This part carries one free-running wheel on the outside of a small robot's sheet-metal wall, and a teacher must be able to take the wheel off with a hand tool. It stands on a steel washer, 4.3 mm bore and 9 mm outside, over a 4.5 mm hole in 1.9 mm sheet that can be reached from behind. Measured outward from the washer's face, the wheel's two bearings have their outer faces at 14.7 and 36.7 mm, with 4 mm bores and inner rings 5.2 mm across, and must keep a little end play. A track runs round the wheel, and its horns stand between the wheel's two discs. The wheel loads it with up to 60 N at 25.7 mm, indoors; the yearly need is 20,000.

It is a cantilever with a thread at each end, so I turn it from 303 stainless, which cuts freely and needs no coating.

An M4 thread, 8 mm deep, pulls the 7 mm shank onto its washer from behind the wall. At 14.7 mm the shank steps down to a 3.98 mm journal that slides through the bearings. The shoulder is bevelled by 0.9 mm to 5.2 mm across, so it touches the inner ring only.

The journal is 22.4 mm long for 22 mm of bearings and wheel. That 0.4 mm of end play keeps the bearings free when the wheel comes out at its widest. An M2 thread in the tip takes a screw with a washer, and undoing it frees the wheel once the track has been opened; until then the track's horns hold the wheel's inner disc.

Bending is worst at the shoulder. Half the load on each bearing gives 660 N mm there, and 660 / 6.19 = 107 MPa. At the root the hollow shank sees 60 x 25.7 / 30 = 51 MPa.

The part in build123d (millimetres):

```python
"""Axle. From its washer at z = 0 outward: M4 inside, M2 outside."""

from build123d import *

SHEET = 1.9  # the stock gauge nearest to 2
TAP_DRILL = {2: 1.6, 3: 2.5, 4: 3.3}
RUN_OUT, DRILL_POINT = 2, 0.3  # drilled beyond a thread; the point's height over the diameter
CHAMFER = 0.3
WHEEL_Y = 109.5  # middle of the wheel, from the robot's middle plane
WHEEL_GAP = 17
FLANGE_W = 0.6
AXLE_D, JOURNAL_D = 7, 3.98
WASHER_T = 0.8
END_FLOAT = 0.4  # two sheets and a spacer at their largest leave the bearings free
AXLE_RELIEF = 0.9  # leaves a shoulder that meets the inner ring only
AXLE_M4, AXLE_M2 = 8, 7  # thread depths
PLATE_Y = 83  # outer face of the wall, from the same plane
FLIP = Rot(180, 0, 0)


def turned(profile):
    """A solid of revolution about Z through (radius, z) points."""
    with BuildPart() as body:
        with BuildSketch(Plane.XZ):
            Polygon(*profile, align=None)
        revolve(axis=Axis.Z)
    return body.part


def tapped_hole(size, depth):
    """A blind tapped hole from z = 0 upward, with the drill's point."""
    core, end = TAP_DRILL[size] / 2, depth + RUN_OUT
    return turned([(0, 0), (size / 2, 0), (size / 2, depth), (core, depth), (core, end), (0, end + 2 * core * DRILL_POINT)])


WHEEL_HALF = WHEEL_GAP / 2 + SHEET + FLANGE_W  # to a bearing's outer face
AXLE_SHOULDER = WHEEL_Y - WHEEL_HALF - PLATE_Y - WASHER_T
AXLE_L = AXLE_SHOULDER + 2 * WHEEL_HALF + END_FLOAT

r, j, c = AXLE_D / 2, JOURNAL_D / 2, CHAMFER
inner, outer = tapped_hole(4, AXLE_M4), tapped_hole(2, AXLE_M2)
with BuildPart() as axle:
    with BuildSketch(Plane.XZ):
        Polygon((0, 0), (r, 0), (r, AXLE_SHOULDER - AXLE_RELIEF), (r - AXLE_RELIEF, AXLE_SHOULDER), (j, AXLE_SHOULDER),
                (j, AXLE_L - c), (j - c, AXLE_L), (0, AXLE_L), align=None)
    revolve(axis=Axis.Z)
    add(inner, mode=Mode.SUBTRACT)
    with Locations(Pos(0, 0, AXLE_L) * FLIP):
        add(outer, mode=Mode.SUBTRACT)

result = axle.part
```
